A rotating M10 × 0.75 screw raises and lowers a capacitor's electrode through this nut, which also ends the travel both ways. Heights are from the top of the pull shaft on which it sits, at the lowest position.

- The shaft has a 15 mm bore, 26 mm deep, and three M3 threads, 7 mm deep, on a 21.5 mm circle.
- Travel is 36 mm. Downward it must stop at 0 on a fixed flange that has a 41 mm opening; screw heads stand on that flange outside 50.5 mm.
- Upward it must stop on a lock nut whose face is at 45 mm. An M12 thread end stands 1 mm below that face.
- Steady load 450 N downward; about 3 kN when the drive stalls on a stop.
- Air must pass from a hole in the space below, 18.5 mm off the axis.
- Greased rarely; 1,000 a year.

Tin bronze wears slowly on a steel screw and forgives thin grease. The nut is turned from bar, tapped and drilled.

Most of the thread hangs inside the shaft, in a body 14.94 mm across and 25 mm long, so a long thread costs no height. With the part above, the thread is 31 mm long and bears 0.9 MPa at 450 N.

The flange is 46 mm across and 4 mm thick. It overlaps the 41 mm opening by 2.5 mm all round and stays inside the screw heads. Three 3.4 mm holes take its screws, and a 2.5 mm hole passes the air.

The upper stop fixes the boss: 45 - 36 = 9 mm above the seat. Its top is hollowed to a cup, 12.5 mm across and 3 mm deep, that stores grease over the thread and clears the M12 end. The rim left is 53 mm², which takes 3 kN at 57 MPa.

CAD program (CadQuery, mm):

```python
"""Drive nut. Its flange ends the inward stroke, and its boss, which holds a store of grease, the outward one."""

import cadquery as cq

PLAY = 0.06
EDGE = 0.5
UPPER_RIM = 182
WELL = 10
UPPER_FACE = UPPER_RIM - WELL
STROKE = 36
HEAD_H = 4
NUT_Z = UPPER_FACE + HEAD_H
VENT_D = 2.5
VENT_R = 18.5
LEAD_M = 10
NUT_D = 46
NUT_T = 4
NUT_BODY = 15
NUT_L = 25
GREASE_CUP_D, GREASE_CUP_H = 12.5, 3
NUT_M = 3
NUT_PCD = 21.5
NUT_AT = 60
LOCK_NUT_H = 4
DOME_H = 75
CROWN = 22
SCREWS = 3
SEAT_H = DOME_H - CROWN
BEARING_Z = UPPER_FACE + SEAT_H
NUT_TOP = BEARING_Z - LOCK_NUT_H - STROKE - NUT_Z
CLEARANCE = {3: 3.4, 4: 4.5}


flange = cq.Workplane("XY").circle(NUT_D / 2).extrude(NUT_T).faces(">Z").edges().chamfer(EDGE)

body = (
    cq.Workplane("XY", origin=(0, 0, -NUT_L))
    .circle((NUT_BODY - PLAY) / 2)
    .extrude(NUT_L + NUT_TOP)
    .faces("<Z")
    .edges()
    .chamfer(EDGE)
)

result = (
    flange.union(body)
    .faces(">Z")
    .workplane(origin=(0, 0, 0))
    .cboreHole(LEAD_M, GREASE_CUP_D, GREASE_CUP_H)
    .faces(">Z")
    .workplane(origin=(0, 0, 0))
    .polarArray(NUT_PCD / 2, NUT_AT, 360, SCREWS)
    .hole(CLEARANCE[NUT_M])
    .faces(">Z")
    .workplane(origin=(0, 0, 0))
    .pushPoints([(-VENT_R, 0)])
    .hole(VENT_D)
)
```
